- Carries the right hip drive of a powered exoskeleton, and slides to set the hip width.
- Datum: midway between the hips, x right, y forward, z up; the hip axis is the x axis.
- **Guide:** its outer face is at (134, -106, 121), and it points outward, 18 degrees forward and 6 down. It is 70 mm deep with a 25.1 mm bore. Two ribs, above and below, are 5 mm wide, reach in to radius 11.4, and run from 12 mm behind the face to the guide's end.
- **Travel:** 40 mm, ended by a 2.5 mm dog point at the rear, 4.5 mm behind the face. The guide must stay filled.
- **Drive plate:** 6 mm thick, square to the hip axis, middle at x = 187.5. Its 32 mm tongue points up, 39 degrees back from the vertical, and ends 76 mm from the hip axis. It is welded on.
- **Cable:** coiled to 19 mm across, inside the sliding end.
- Twist at the guide: 20 N m.
- 3,000 a year.

A drawn 25 x 2 mm tube can slide as it comes, without turning. Its 21 mm bore leaves room for the 19 mm cable coil. I use 6061-T6, since the drive plate is welded to it.

The tube reaches 110 mm into the guide, so 70 remain after 40 mm of travel. One bend of 65 degrees, at a radius of 56 mm, leads to the drive plate. It starts 5 mm outside the guide and so never enters it. It stretches the tube's outside by 12.5 / 56 = 22%, and T6 cracks at about 12%. So the tube is bought in T4, bent over a mandrel, and aged to T6 before the grooves are cut.

Two keyways, 5.1 mm wide, run over the guide's ribs. They are cut 1.25 mm deep, which leaves 0.75 mm of wall and keeps the tube closed. Their mouths flare to find the ribs. The stop groove is 42.5 mm long: the travel plus the dog point's width.

At the far end a 6.3 mm slot takes the plate's tongue, which stands out on both sides for welding. The slot crosses the tube aslant, because the tube meets the plate at 9 degrees. The grooves are cut after bending, so the bend can't shift them.

CAD program (CadQuery, mm):

```python
"""Right arm tube, in its drive's frame: origin on the hip axis at x = 177, z outward, x up along the drive plate's tongue.
The guide is called the socket here, its outer end the collar, and the drive plate the bracket."""

import math
import cadquery as cq

SLIDE_TRAVEL = 40  # 354 to 430 between the drives
COLLAR_AT = (134, -106, 121)  # right side
SWEEP, DROOP = 18, 6  # the sockets point forward and down
COLLAR_W = 9
SPLINE_W = 5
SPLINE_FROM = 12
SPLINE_LEAD = 2
KEYWAY_R, KEYWAY_PLAY, KEYWAY_FLANK = 11.25, 0.1, 0.8  # the floor of the tube's grooves, which leave its wall closed; anodising takes half of the play; above the flank the edge is broken
STOP_SCREW, STOP_AT, STOP_GROOVE_W = (4, 6, 2.5, 1.3), COLLAR_W / 2, 3  # thread, length, and its dog point's diameter and length
TUBE_D, TUBE_WALL, TUBE_BEND_R, TUBE_LEAD = 25, 2, 56, 0.5  # arm tube, precision drawn to h9, which slides as it comes; its bend starts 5 outside the collar
TUBE_INSIDE, TUBE_CORNER, TUBE_END = 110, 41, (54, 11)  # length in the socket, collar to corner, end in the drive's frame
DRIVE_X = 177
BRACKET_Z = (7.5, 13.5)
TONGUE = (24, 16, 76)
TONGUE_PLAY = 0.15  # a side, in the tube's slots


def sin(degrees):
    return math.sin(math.radians(degrees))


def cos(degrees):
    return math.cos(math.radians(degrees))


def tan(degrees):
    return math.tan(math.radians(degrees))


SLIDE_WAY = cq.Vector(cos(DROOP) * cos(SWEEP), cos(DROOP) * sin(SWEEP), -sin(DROOP))
ARM_CORNER = cq.Vector(COLLAR_AT) + SLIDE_WAY * TUBE_CORNER
ARM_ANGLE = math.degrees(math.atan2(-ARM_CORNER.y, ARM_CORNER.z))  # back from the trunk's axis

# At the collar's outer face: z along the slide, x forward.
socket_frame = cq.Location(cq.Plane(COLLAR_AT, (-sin(SWEEP), cos(SWEEP), 0), SLIDE_WAY))
drive_frame = cq.Location(cq.Plane((DRIVE_X, 0, 0), (0, -sin(ARM_ANGLE), cos(ARM_ANGLE)), (1, 0, 0)))
SOCKET_IN_DRIVE = drive_frame.inverse * socket_frame


def point_in(frame, point):
    return cq.Vector(*(frame * cq.Location(point)).toTuple()[0])


def arm_plane(at, way):
    """Square to the tube."""
    return cq.Plane(at, cq.Vector(0, 0, 1).cross(way), way)


def keyway(section, outset=0):
    """It flares at its mouth; x runs into the socket from the collar's face."""
    half = (SPLINE_W + KEYWAY_PLAY) / 2
    wide = half + outset
    flare = math.degrees(math.atan(1 / 4))
    round_x = SPLINE_FROM - half
    flare_x = TUBE_INSIDE - SPLINE_LEAD - outset * tan(flare / 2)
    mouth_x, mouth = TUBE_INSIDE + 3 * SPLINE_LEAD, half + SPLINE_LEAD + outset / cos(flare)
    return (
        section.moveTo(round_x, wide)
        .threePointArc((round_x - wide, 0), (round_x, -wide))
        .lineTo(flare_x, -wide)
        .lineTo(mouth_x, -mouth)
        .lineTo(mouth_x, mouth)
        .lineTo(flare_x, wide)
        .close()
    )


def stop(section, outset=0):
    """The groove whose ends stop the slide."""
    return section.moveTo(STOP_AT + SLIDE_TRAVEL / 2, 0).slot2D(
        SLIDE_TRAVEL + STOP_SCREW[2] + 2 * outset, STOP_GROOVE_W + 2 * outset
    )


def groove_plane(direction):
    """On the groove's floor, in the drive's frame; z outward."""
    return cq.Plane(
        SOCKET_IN_DRIVE
        * cq.Location((0, 0, 0), (0, 0, 1), direction)
        * cq.Location(cq.Plane((KEYWAY_R, 0, 0), (0, 0, -1), (1, 0, 0)))
    )


# The right arm tube's middle line in its drive's frame, from the collar to its end.
start = point_in(drive_frame.inverse, COLLAR_AT)
corner = point_in(drive_frame.inverse, ARM_CORNER)
end = cq.Vector(TUBE_END[0], 0, TUBE_END[1])
first, second = (corner - start).normalized(), (end - corner).normalized()
turn = math.degrees(first.getAngle(second))
bend = TUBE_BEND_R * tan(turn / 2)
reach = (end - corner).Length

path = (
    cq.Workplane(cq.Plane(start, first, first.cross(second)))
    .moveTo(-TUBE_INSIDE, 0)
    .lineTo(TUBE_CORNER - bend, 0)
    .tangentArcPoint((TUBE_CORNER + bend * cos(turn), bend * sin(turn)), relative=False)
    .lineTo(TUBE_CORNER + reach * cos(turn), reach * sin(turn))
    .wire()
)

inner_end = arm_plane(start - first * TUBE_INSIDE, first)
outer_end = cq.Plane(end, cq.Vector(0, 0, 1).cross(second), second * -1)

tube = (
    cq.Workplane(inner_end)
    .circle(TUBE_D / 2)
    .circle(TUBE_D / 2 - TUBE_WALL)
    .sweep(path.val())
)

for direction, outline in [(90, keyway), (-90, keyway), (180, stop)]:
    plane = groove_plane(direction)
    tube = tube.cut(outline(cq.Workplane(plane)).extrude(TUBE_WALL))
    flank_top = outline(cq.Workplane(plane).workplane(offset=KEYWAY_FLANK))
    tube = tube.cut(outline(flank_top.workplane(offset=1), 1).loft(ruled=True))

lead = (
    cq.Workplane("XZ")
    .polyline([(TUBE_D / 2 - TUBE_LEAD - 1, -1), (TUBE_D / 2 + 1, -1), (TUBE_D / 2 + 1, 1 + TUBE_LEAD)])
    .close()
    .revolve(360, (0, 0, 0), (0, 1, 0))
)
for plane in (inner_end, outer_end):
    tube = tube.cut(cq.Workplane(obj=lead.val().moved(cq.Location(plane))))

# It takes the bracket's tongue.
half = (BRACKET_Z[1] - BRACKET_Z[0]) / 2 + TONGUE_PLAY
slot_from, slot_to = TUBE_END[0] - 12, TONGUE[2] + half
tongue_slot = (
    cq.Workplane("XZ")
    .moveTo((slot_from + slot_to) / 2, sum(BRACKET_Z) / 2)
    .slot2D(slot_to - slot_from, 2 * half)
    .extrude(TUBE_D, both=True)
)

result = tube.cut(tongue_slot)
```
